A ball screw drives the slide of a surgical robot, and this block holds its fixed end against up to 2,100 N either way. Take the front face of the bearing pair as zero: two angular contact bearings, 32 mm outside and 9 wide each, sit on an axis 32 mm above a ground steel bed, and a clamp plate 44 mm square with four M4 holes on a 44 circle presses them from the front. The bed offers holes for M6 screws at 26/±27 and for 6 mm dowels at 26/±12. The 36 mm ball nut comes as close as 24 mm behind zero, and its carrier must then meet two rubber bumpers, 13 mm long with M4 studs, at 49 mm and ±29 from the axis. The slide's carriage passes over the block with a channel 76 mm wide and 66 above the bed. We need 30 a year.

The bearings take thrust both ways, so they must be shut hard between a shoulder and the clamp. The 32 mm seat is 17.8 mm deep for 18 mm of bearings: they stand 0.2 proud, and the clamp presses on them and not on the block. Behind them a 3 mm lip with a 28 mm hole takes the thrust and the clamp's force, which is up to some 4 kN from each M4 screw of class 8.8; in shear it sees (2,100 + 4 × 4,000) / (π × 32 × 3) = 60 MPa, and 6061-T6 yields at about 160.

The ball nut would hit a plain block, so a 38 mm recess in the rear lets it run in. That saves stroke.

I mill the block from 6061, 70 mm wide and 58 high, which clears the carriage's channel. Its rear face lies at 36 mm, where 13 mm bumpers reach the nut's carrier. The thrust acts 32 mm above the bed, a moment of 67 Nm. The two M6 screws, 10 mm from the rear edge, then see about 3.4 kN each, in threads 12.5 mm deep. Dowels keep the axis in line.

The part in OpenSCAD (millimetres):

```openscad
// Thrust block, drawn where it sits in the robot: the brief's zero is x = 260, with x toward the rear; the bed's top is z = 760, and the screw's axis y = 0, z = 792.

$fn = 96;
eps = 0.01;

PITCH = [[2.5, 0.45], [3, 0.5], [4, 0.7], [5, 0.8], [6, 1], [8, 1.25], [12, 1.75]];  // ISO metric coarse
LEAD_IN = 0.5;

PIN_PLAY = 0.01;
BEAM_Z = 720;
BEAM_THICK = 20.5;
BED_Z = [BEAM_Z + BEAM_THICK, 760];
BED_THICK = BED_Z[1] - BED_Z[0];
SCREW_Z = 792;
THRUST_X = [260, 296];
SUPPORT = [15, 32, 9];  // bearing 7002: bore, outside and width
BUMPER_Y = 29;
MOUNT_X = THRUST_X[1] - 10;
MOUNT_SCREW_Y = 27;
MOUNT_DOWEL_Y = 12;

x0 = THRUST_X[0];
x1 = THRUST_X[1];
outside = SUPPORT[1];
width = SUPPORT[2];
front = x0 + 0.2;  // the bearings stand proud, so that the clamp presses them


// A blind tapped hole down along -z, from the seat of its screw's head:
// grip is what the screw passes before its thread.
module tap(d, length, grip = 0) {
    pitch = lookup(d, PITCH);
    end = ceil(length + 1.5 * pitch);
    translate([0, 0, -end])
        cylinder(d = d, h = end - grip + eps);
    translate([0, 0, -end - 2 * pitch])
        cylinder(d = d - pitch, h = 2 * pitch + eps);
}

// The bearings' seat with a lead-in at its mouth, the shoulder and the rear bore.
module bore() {
    rotate_extrude()
        polygon([
            [0, front - eps],
            [outside / 2 + LEAD_IN, front - eps],
            [outside / 2 + LEAD_IN, front],
            [outside / 2, front + LEAD_IN],
            [outside / 2, x0 + 2 * width],
            [outside / 2 - 2, x0 + 2 * width],
            [outside / 2 - 2, x0 + 2 * width + 3],
            [19, x0 + 2 * width + 3],
            [19, x1 + eps],
            [0, x1 + eps]
        ]);
}

module thrust_screws() {
    for (a = [45 : 90 : 315])
        rotate([0, 0, a])
            translate([44 / 2, 0, x0 - 5])
                rotate([180, 0, 0])
                    tap(4, 12, 5);
}

module mount_holes() {
    for (side = [-1, 1]) {
        translate([MOUNT_X, side * MOUNT_SCREW_Y, BED_Z[0]])
            rotate([180, 0, 0])
                tap(6, 30, BED_THICK);
        translate([MOUNT_X, side * MOUNT_DOWEL_Y, BED_Z[1] - eps])
            cylinder(d = 6 + PIN_PLAY, h = 7 + eps);
    }
}

module bumper_holes() {
    for (side = [-1, 1])
        translate([x1, side * BUMPER_Y, SCREW_Z])
            rotate([0, 90, 0])
                tap(4, 6);
}


difference() {
    translate([front, -35, BED_Z[1]])
        cube([x1 - front, 70, SCREW_Z + 26 - BED_Z[1]]);
    translate([0, 0, SCREW_Z])
        rotate([0, 90, 0]) {
            bore();
            thrust_screws();
        }
    mount_holes();
    bumper_holes();
}
```
